Design the rear cover of a small servo motor, over its angle sensor. Datum: the rear bracket's face, on the motor's axis.

A gasket on that face must be held at 0.8 mm. Inside stand a cup of 32 mm diameter, a board and socket up to 18 mm, and looped wires up to 21 mm. Four M2.5 places lie on a 44 mm circle. Seen and driven from behind, the upper left and lower right are yours.

A 6.8 mm cable leaves on top, 25.7 mm above the axis and 10.2 mm behind the datum, leaning 25 degrees forward. A cap, 23.2 x 16.2 mm, clamps it square to that direction. Its 2.2 mm tapping screws (±9.2 across, 0.7 down the slope) enter 6 mm; its 1.3 mm peg (9.8 left, 2.6 up) enters 1.5. The cable seal's sleeve, 9.2 mm in diameter, needs support 2.2 mm down.

Limits: 38 mm behind the datum, 36 above the axis, 22 sideways. IP65, 87 °C inside, 100,000 a year.

A closed shell with a sloping outlet calls for moulding. PBT-GF30 holds its shape at 87 °C. The walls are 1.6 mm, and the shell draws along the motor's axis, tapering 0.3 mm a side. The pocket under the cap draws upward, on a slide.

Its end wall stands 24 mm behind the datum, which clears the wires, and the sides leave 1 mm round the cup. All four corners are scooped, so a driver reaches the screws from behind without entering the sealed room. Two ears, 2.2 mm thick, take the screws, and stops 0.8 mm high under them set the gasket's squeeze.

A tower on top carries a face square to the cable; its ridge is 29 mm above the axis. Two ribs under the outlet hold up the seal's sleeve. Three pockets lighten the tower's back, but its walls are not even: as drawn, the ridge above the pockets is 4.5 mm thick and the solid screw bosses about 5 mm, three times the shell. They would sink under the cap's seal and may hold voids where the screws bite. Before the mould is cut, the pockets must open upward through the back slope, and the bosses must be cored until no section is over 2.5 mm, with pins square to the slope for the pilots, drawn before the slide lifts.

The cap's screws get 1.75 mm pilots, 6.8 mm deep, and its peg a 1.6 mm hole. They lie askew to the mould's draw, so they are drilled in a jig until such pins form them. The sides run plain to the rear edge: even a small round nub there, 0.9 mm proud of the side, would hook in a mould that draws along the axis, and it would have no task.

CAD program (CadQuery, mm):

```python
"""Encoder cover. z runs to the rear, and the datum, the rear bracket's face, lies at z = 67; y is up, and x runs to the right seen from behind."""

import math
import cadquery as cq

SIDE = 38
HALF = SIDE / 2
CORNER_R = 2.5
LUG_PCD = 44
FLUTE_WALL = 12.8
FLUTE_R = 4
DRAFT = 2
M25_CLEAR = 2.9
TAPPING_PILOT = 1.75
REAR_END = 67
GASKET_GAP = 0.8
COVER_Z = REAR_END + GASKET_GAP
COVER_END = 91
COVER_INSET = 0.4
COVER_TAPER = 0.3
COVER_FLOOR = 12.9  # of its scoops, before the inset
COVER_EDGE_R, COVER_RIM_R = 0.9, 0.8
WALL = 1.6
EAR_ANGLES = (135, 315)
EAR_END = 70
STOP_D = 4.2  # collars that limit the squeeze of the gaskets
TOWER_HALF = 11.8
TOWER_REAR_Y = 24.7
SLOPE = 25
BACK_SLOPE = 32
OUTLET_Y, OUTLET_Z = 25.7, 77.2
CAP_FRONT, CAP_REAR = -9.6, 7.6
CAP_SCREW_X, CAP_SCREW_Y = 9.2, -0.7
CAP_PEG = (9.8, 2.6)
CAP_PEG_L = 1.5
CAP_PEG_HOLE = 1.6
CAP_BOSS_R = 2.8
CAP_PILOT_DEPTH = 6.8
SLEEVE_D, SLEEVE_L = 9.2, 2.2
CABLE_HOLE = 7.4


def tan(degrees):
    return math.tan(math.radians(degrees))


def polar(r, degrees):
    return r * math.cos(math.radians(degrees)), r * math.sin(math.radians(degrees))


def circle_of(pcd, angles):
    return [polar(pcd / 2, a) for a in angles]


def fluted(z, inset=0.0, edge=COVER_EDGE_R):
    """A square with scooped corners: the cover's outline and, further inset, its room's."""
    half, wall, floor = HALF - inset, FLUTE_WALL - inset, COVER_FLOOR - inset
    quarter = [(half, floor - (half - wall) * tan(DRAFT)), (wall, floor), (wall, half)]
    upper = quarter + [(-x, y) for x, y in reversed(quarter)]
    points = upper + [(-x, -y) for x, y in upper]
    outline = cq.Wire.makePolygon([cq.Vector(x, y, z) for x, y in points], close=True)
    roots = [v for v in outline.Vertices() if max(abs(v.X), abs(v.Y)) < half - 1]
    outline = outline.fillet2D(FLUTE_R + inset / 2, roots)
    corners = [v for v in outline.Vertices() if abs(max(abs(v.X), abs(v.Y)) - half) < 0.001]
    return outline.fillet2D(edge, corners)


def rounded(width, height, radius, points):
    """Rectangles with rounded corners, centred on the points."""
    return cq.Sketch().push(points).rect(width, height).reset().vertices().fillet(radius)


def beyond(plane, offset=0.0):
    """A block on the outer side of a plane, to trim with."""
    return cq.Workplane(plane).workplane(offset=offset).rect(80, 80).extrude(40)


TOP = cq.Plane((0, HALF, 0), (0, 0, 1), (0, 1, 0))  # level, 19 above the axis: its x runs to the rear, its y to the right seen from behind
OUTLET = cq.Plane((0, OUTLET_Y, OUTLET_Z), (-1, 0, 0), (0, polar(1, SLOPE)[0], -polar(1, SLOPE)[1]))  # the tower's front slope: y runs up it


def cover_room():
    sections = [fluted(COVER_Z, COVER_INSET + WALL, 0.3), fluted(COVER_END - WALL, COVER_INSET + COVER_TAPER + WALL, 0.3)]
    return cq.Workplane(obj=cq.Solid.makeLoft(sections, True))


CAP_SCREWS = [(CAP_SCREW_X, CAP_SCREW_Y), (-CAP_SCREW_X, CAP_SCREW_Y)]
CAP_HALF = TOWER_HALF - COVER_TAPER / 2
TOWER_FRONT, TOWER_BACK = (OUTLET_Z + polar(s, SLOPE)[0] for s in (CAP_FRONT + 1.2, CAP_REAR - 1.2))


def tower_room():
    """The upright pocket under the outlet cap, between the screws' bosses, with the cable's way into the cover."""
    floor, height = cq.Workplane(TOP).workplane(offset=-COVER_INSET), 12
    ribs = (  # the seal's sleeve stands on these
        cq.Workplane(TOP)
        .workplane(offset=-COVER_INSET - WALL - 1)
        .pushPoints([(OUTLET_Z + polar(SLEEVE_L, SLOPE)[1], side * (CABLE_HOLE / 2 + 2)) for side in (1, -1)])
        .rect(WALL + 0.3, 4)
        .extrude(height, taper=DRAFT / 2)
        .cut(beyond(OUTLET, -SLEEVE_L))
    )
    pocket = rounded(TOWER_BACK - TOWER_FRONT - 0.3, 2 * (CAP_HALF - WALL), 1.2, [((TOWER_FRONT + TOWER_BACK) / 2, 0)])
    bosses = rounded(
        2 * CAP_BOSS_R + 8,
        2 * CAP_BOSS_R + 6,
        2,
        [(OUTLET_Z + y + 4, x + math.copysign(3, x)) for x, y in CAP_SCREWS],
    )
    way = rounded(SLEEVE_D - 1, SLEEVE_D + 1, 2, [(TOWER_BACK - 0.15 - (SLEEVE_D - 1) / 2, 0)])
    return (
        floor.placeSketch(pocket)
        .extrude(height, combine=False, taper=-DRAFT / 2)
        .cut(floor.placeSketch(bosses).extrude(height, combine=False, taper=DRAFT / 2))
        .union(floor.placeSketch(way).extrude(-WALL - 1, combine=False, taper=DRAFT / 2))
        .cut(ribs)
    )


def tower_pockets():
    """Three pockets that lighten the tower's back; the ridge above them stays thick."""
    width = (2 * CAP_HALF - 4 * WALL) / 3
    height = TOWER_REAR_Y - HALF - 0.8
    centres = [(i * (width + WALL), HALF - COVER_INSET + height / 2) for i in (-1, 0, 1)]
    return (
        cq.Workplane("XY", origin=(0, 0, COVER_END))
        .placeSketch(rounded(width, height, 1, centres))
        .extrude(TOWER_BACK + WALL - COVER_END, taper=DRAFT / 2)
    )


def cover_outside():
    back_slope = cq.Plane((0, TOWER_REAR_Y, COVER_END), (1, 0, 0), (0, *polar(1, BACK_SLOPE)))
    tower = (
        cq.Workplane("XY", origin=(0, HALF - 2 + HALF / 2, COVER_Z))
        .rect(2 * TOWER_HALF, HALF)
        .workplane(offset=COVER_END - COVER_Z)
        .rect(2 * (TOWER_HALF - COVER_TAPER), HALF)
        .loft(ruled=True)
        .cut(beyond(OUTLET))
        .cut(beyond(back_slope))
    )
    sections = [fluted(COVER_Z, COVER_INSET), fluted(COVER_END, COVER_INSET + COVER_TAPER)]
    skin = cq.Workplane(obj=cq.Solid.makeLoft(sections, True)).faces(">Z").edges().fillet(COVER_RIM_R).union(tower)
    for x, y in circle_of(LUG_PCD, EAR_ANGLES):
        reach = HALF - COVER_INSET - 0.15 - abs(x)
        centre = (x - math.copysign(2, x), y - math.copysign(2, y))
        ear = rounded(2 * reach + 4, 2 * reach + 4, CORNER_R, [centre])
        skin = skin.union(cq.Workplane("XY", origin=(0, 0, COVER_Z)).placeSketch(ear).extrude(EAR_END - COVER_Z))
    stops = (
        cq.Workplane("XY", origin=(0, 0, COVER_Z))
        .pushPoints(circle_of(LUG_PCD, EAR_ANGLES))
        .circle(STOP_D / 2 + 0.5)
        .extrude(-GASKET_GAP, taper=DRAFT)
    )
    return skin.union(stops)


def encoder_cover_moulding():
    screw_holes = (
        cq.Workplane("XY", origin=(0, 0, REAR_END))
        .pushPoints(circle_of(LUG_PCD, EAR_ANGLES))
        .circle(M25_CLEAR / 2)
        .extrude(EAR_END - REAR_END)
    )
    return cover_outside().cut(cover_room()).cut(tower_room()).cut(tower_pockets()).cut(screw_holes)


moulding = encoder_cover_moulding()
pilots = cq.Workplane(OUTLET).pushPoints(CAP_SCREWS).circle(TAPPING_PILOT / 2).extrude(-CAP_PILOT_DEPTH)
peg_hole = cq.Workplane(OUTLET).pushPoints([CAP_PEG]).circle(CAP_PEG_HOLE / 2).extrude(-CAP_PEG_L - 0.5)

result = moulding.cut(pilots).cut(peg_hole)
```
